Five cables enter a robot's base through a window in its plate and run on in a channel milled in the plate's underside. This part closes the window, and the channel as far as the cable grip, from below. The datum is a point on the underside; x lies across the channel, y along it.

- Window: 56 × 27 mm, centred on (0, 7).
- Channel: 32 mm wide, arriving from −y on the centre line.
- Rubber cable grip: 32 × 12 mm, centred on (0, −22). Its lower face lies 3.1 mm above the plate's underside, and this part must hold it in.
- The plate has four M3 threads at (±31.5, ±24). They begin at the floor of a recess 3.1 mm deep, which is milled into the underside to this part's outline, with 0.3 mm of play all round.
- The plate lies flat on a bench, so nothing may stand below its underside.
- Load: the cables' tug on the grip.
- Needed: 100 a year.

There are 3.1 mm between the grip and the bench, and the screw heads must fit in that too. Steel sheet of 2.5 mm leaves the cover 0.6 mm short of the bench, and stays clear by about 0.5 mm even at its thickest. Sheet of 3.04 mm would leave only 0.06 mm. That is too little: cold-rolled sheet of that thickness may be some 0.15 mm over, and the cover would then stand 0.09 mm below the plate. DC01 is cheap, and the laser cuts the outline without a tool.

At 74 × 62 mm the cover overlaps the window by 9 mm on each side. It also reaches past the grip, from y = −31 to 31, so the grip is backed over its whole length. The corners have a 6 mm radius, which a cutter can follow in the plate's recess.

The four holes are countersunk from below. An M3 countersink is about 1.7 mm deep here, so the heads sink fully. Under them stays 0.8 mm of the sheet.

CAD program (build123d, mm):

```python
"""Loom cover."""

from typing import NamedTuple
from build123d import *

Z = Vector(0, 0, 1)
METRIC = {2: (0.4, 2.4, 4.4), 2.5: (0.45, 2.9, 5), 3: (0.5, 3.4, 6), 4: (0.7, 4.5, 7.5), 5: (0.8, 5.5, 9), 6: (1, 6.6, 11), 8: (1.25, 9, 14), 10: (1.5, 11, 17)}
SUNK_HEAD = 2.24  # times the thread, ISO 10642


class Holes(NamedTuple):
    """A pattern of like holes. spots lie on the face that they enter, out is that face's normal, sink the depth of a counterbore."""

    kind: str
    size: float
    spots: list
    out: Vector
    depth: float
    through: bool = True
    sink: float = 0

    @property
    def drill(self):
        return {"tapped": round(self.size - METRIC.get(self.size, (0,))[0], 2), "reamed": self.size, "plain": self.size}.get(self.kind) or METRIC[self.size][1]

    @property
    def drill_depth(self):
        return self.depth + 2 * METRIC[self.size][0] if self.kind == "tapped" and not self.through else self.depth


def corners(u, v, centre=(0, 0)):
    return [(centre[0] + a * u, centre[1] + b * v) for a, b in ((1, 1), (-1, 1), (-1, -1), (1, -1))]


def at_z(spots, z):
    return [Vector(x, y, z) for x, y in spots]


LOOM_COVER = (74, 62, 2.5)
LOOM_COVER_SPOTS = corners(31.5, 24)
LOOM_COVER_HOLES = Holes("countersunk", 3, at_z(LOOM_COVER_SPOTS, 0), -Z, LOOM_COVER[2])


def oblong(width, height, radius=0, centre=(0, 0)):
    with BuildSketch() as sketch:
        with Locations(centre):
            RectangleRounded(width, height, radius) if radius else Rectangle(width, height)
    return sketch.sketch


def facing(spots, out):
    return [Plane(spot, z_dir=out).location for spot in spots]


def drill(*patterns):
    """Cuts hole patterns in the piece being built."""
    for holes in patterns:
        with Locations(*facing(holes.spots, holes.out)):
            blade = dict(align=(Align.CENTER, Align.CENTER, Align.MAX), mode=Mode.SUBTRACT)
            Cylinder(holes.drill / 2, holes.drill_depth, **blade)
            if holes.kind == "tapped":
                Cylinder(holes.size / 2, holes.depth, **blade)
            elif holes.kind == "counterbored":
                Cylinder(METRIC[holes.size][2] / 2, holes.sink, **blade)
            elif holes.kind == "countersunk":
                Cone(holes.drill / 2, SUNK_HEAD * holes.size / 2, (SUNK_HEAD * holes.size - holes.drill) / 2, **blade)


def loom_cover_outline(grow=0, centre=(0, 0)):
    return oblong(LOOM_COVER[0] + 2 * grow, LOOM_COVER[1] + 2 * grow, 6 + grow, centre)


with BuildPart() as cover:
    extrude(loom_cover_outline(), LOOM_COVER[2])
    drill(LOOM_COVER_HOLES)

result = cover.part
```
